- Closes the free end of a sweeping roller and holds its bearing pin on the axis.
- Datum: the end face of the roller's tubular core, outward positive.
- Core: ABS, 22 mm outside, 18.4 mm bore. Four inward bulges, 7 mm wide, have flat faces 6.3 mm from the axis.
- The bulges hold slots for blades and bristles, which must not slide out.
- Pin: steel, 3 x 12 mm, knurled at one end; it must reach 6.1 mm outward.
- A fixed bearing cap begins at 2.2 mm.
- Load: 4 N radially at 1,300 rpm. This end transmits no drive.
- Dust, hair, damp.
- 50,000 a year.

Two things matter: a pin that runs true, and a closed end for the slots. A disc of 22 mm covers the core's whole end face and shuts blades and bristles in. At 1.6 mm thick it leaves 0.6 mm to the bearing cap.

The shank reaches 8 mm into the core. Its round middle, 12.6 mm across, centres on the flat faces of the bulges. Four fins, 3.9 mm wide, fill the spaces between them, so the plug can't creep round. A draft of 0.7 degrees makes it easy to enter.

The pin presses into a 2.92 mm hole, 7.5 mm deep, which leaves 4.5 mm standing out for the bearing. Round this hole the shank is relieved by a ring-shaped recess, so that the hub is about 1.8 mm thick and the outer wall about 1.5 mm, and the hole doesn't pull oval as it cools.

Moulded ABS matches the core, so the two bond well.

CAD program (FreeCAD, mm):

```python
"""Idle plug. z = 0 is its outer face, and z runs into the core, whose end face lies at z = 1.6."""

import math
import FreeCAD as App
import Part
from FreeCAD import Vector

THIN = 1.6
DRAFT = 1
CORE_D = 22
ORIGIN, Z = Vector(0, 0, 0), Vector(0, 0, 1)


def tapered(d, start, end, lean=DRAFT):
    """A disc extruded from start to end along z; it narrows toward the end by lean degrees."""
    height = abs(end - start)
    way = math.copysign(1, end - start)
    r_end = d / 2 - height * math.tan(math.radians(lean))
    return Part.makeCone(d / 2, r_end, height, Vector(0, 0, start), Vector(0, 0, way))


def turned(*profile):
    """The (radius, z) profile revolved about z."""
    points = [Vector(r, 0, z) for r, z in profile]
    return Part.Face(Part.makePolygon(points + points[:1])).revolve(ORIGIN, Z, 360)


CORE_BORE, BULGE = CORE_D - 3.6, (6.3, 3.5)


def plug_shank(start, end, lean):
    """Its four fins lie between the core's bulges, and keep the plug from turning in the core."""
    w = (BULGE[0] - BULGE[1]) * math.sqrt(2) - 0.1
    w_end = w - 2 * (end - start) * math.tan(math.radians(lean))
    x = -CORE_D / 2
    section = Part.makePolygon([
        Vector(x, -w / 2, start),
        Vector(x, w / 2, start),
        Vector(x, w_end / 2, end),
        Vector(x, -w_end / 2, end),
        Vector(x, -w / 2, start),
    ])
    bar = Part.Face(section).extrude(Vector(CORE_D, 0, 0))
    fins = [bar.rotated(ORIGIN, Z, a) for a in (45, 135)]
    # the cone's seam lies inside a fin
    middle = tapered(2 * BULGE[0], start, end, lean).rotated(ORIGIN, Z, 45)
    shank = middle.multiFuse(fins).removeSplitter()
    return shank.common(tapered(CORE_BORE, start, end, lean))


plug = tapered(CORE_D, 0, THIN)
plug = plug.fuse(plug_shank(THIN, 9.6, 0.7)).removeSplitter()

# The ring pocket narrows toward its floor, so the post inside it widens
ring = tapered(9.6, 9.6, THIN).cut(tapered(6.4, 9.6, THIN, -DRAFT))
plug = plug.cut(ring)

# Cored hole with a lead-in at the mouth
d, lead = 2.92, 0.3
plug = plug.cut(turned((0, 0), (d / 2 + lead, 0), (d / 2, lead), (d / 2, 7.5), (0, 7.5)))

result = plug.removeSplitter()
Part.show(result)
```
